Operators watch wafers pass through a vacuum tunnel by a slanted sight port in its roof. Design the port between roof and window.

- The roof is 304 plate, 8 mm thick, and its top is the datum. The port's axis leans 45° from the vertical. The centre of its sealing face is 39 mm above the roof.
- The roof has a slanted hole of 34.9 mm on the same axis.
- The window is a standard CF40 viewport, 70 mm across and 12.7 mm thick, with six holes on a 58.7 mm circle. It comes with M6 × 25 screws and a copper gasket 48.15 mm across and 2 mm thick.
- The gasket's knife edge must stay flat and true after the port has been joined to the roof.
- The window is fitted from outside, with the port already in place.
- High vacuum inside, room air outside.
- 20 a year.

Heat from joining must not distort the knife edge. Flange and neck are therefore turned from one piece of 304, and the only weld is where the neck meets the roof. Even on its short side that is 36 mm from the sealing face. There the seam lies some 28 mm behind the flange's rim, which leaves a gap of only 5 mm above the roof, so a torch cannot reach it from outside. The neck is therefore welded from below, through the hole in the roof, while the roof is still a loose plate. The seam then lies 11 mm up the slanted hole, and no crevice is left open to the vacuum.

The neck is 38.1 mm outside with a 1.6 mm wall. Its 34.9 mm bore runs straight on into the hole in the roof. Its end is cut at 45° to lie on the plate, so the long side measures 74 mm from the face.

The head follows the CF40 standard: 70 × 12.7 mm, a 48.3 mm recess for the gasket and a knife edge on 41.9 mm. Its six holes are tapped M6. The flange's lower rim comes within about 5 mm of the roof, and nobody could easily hold a nut in that wedge. The viewport's screws reach 11.6 mm into the threads.

CAD program (CadQuery, mm):

```python
"""CF40 flange."""

import math
import cadquery as cq

OUTSIDE, THICK, HOLES, HOLE, CIRCLE, RECESS, KNIFE = 70, 12.7, 6, 6, 58.7, 48.3, 41.9
KNIFE_DEPTH = 0.65
KNIFE_ANGLE = 20
KNIFE_ROOT = 0.75
LINE_D = 38.1
LINE_WALL = 1.6
TUNNEL_HIGH = 137
SIGHT_AT, SIGHT_LEAN = (194, -304, 176), 45


def knife_recess():
    """The gasket's recess with its knife edge, in the face at z = 0."""
    wall, knife = RECESS / 2, KNIFE / 2
    fall = KNIFE_DEPTH + (wall - knife) * math.tan(math.radians(KNIFE_ANGLE))
    section = (
        cq.Sketch()
        .polygon([(0, 0), (wall, 0), (wall, fall), (knife, KNIFE_DEPTH), (knife - 0.2, 1.2), (0, 1.2), (0, 0)])
        .vertices(">Y")
        .fillet(KNIFE_ROOT)
    )
    return cq.Workplane("XZ").placeSketch(section).revolve(360, (0, 0, 0), (0, 1, 0))


SIGHT_L = (SIGHT_AT[2] - TUNNEL_HIGH) / math.cos(math.radians(SIGHT_LEAN))


def cf40_port():
    """A CF flange with its face on z = 0, looking down, and its tube."""
    length = math.ceil(SIGHT_L + LINE_D / 2)
    return (
        cq.Workplane("XY")
        .circle(OUTSIDE / 2)
        .extrude(THICK)
        .polarArray(CIRCLE / 2, 180 / HOLES, 360, HOLES)
        .circle(HOLE / 2)
        .cutThruAll()
        .union(cq.Workplane("XY").circle(LINE_D / 2).extrude(length))
        .cut(knife_recess())
        .cut(cq.Workplane("XY").circle(LINE_D / 2 - LINE_WALL).extrude(length))
    )


# the tube's end is mitred where the slanted sight port meets the tunnel
rise = LINE_D * math.tan(math.radians(SIGHT_LEAN))
sight_mitre = (
    cq.Workplane("XZ")
    .polyline([(-LINE_D, SIGHT_L - rise), (LINE_D, SIGHT_L + rise), (-LINE_D, SIGHT_L + rise)])
    .close()
    .extrude(LINE_D, both=True)
)

result = cf40_port().cut(sight_mitre)
```
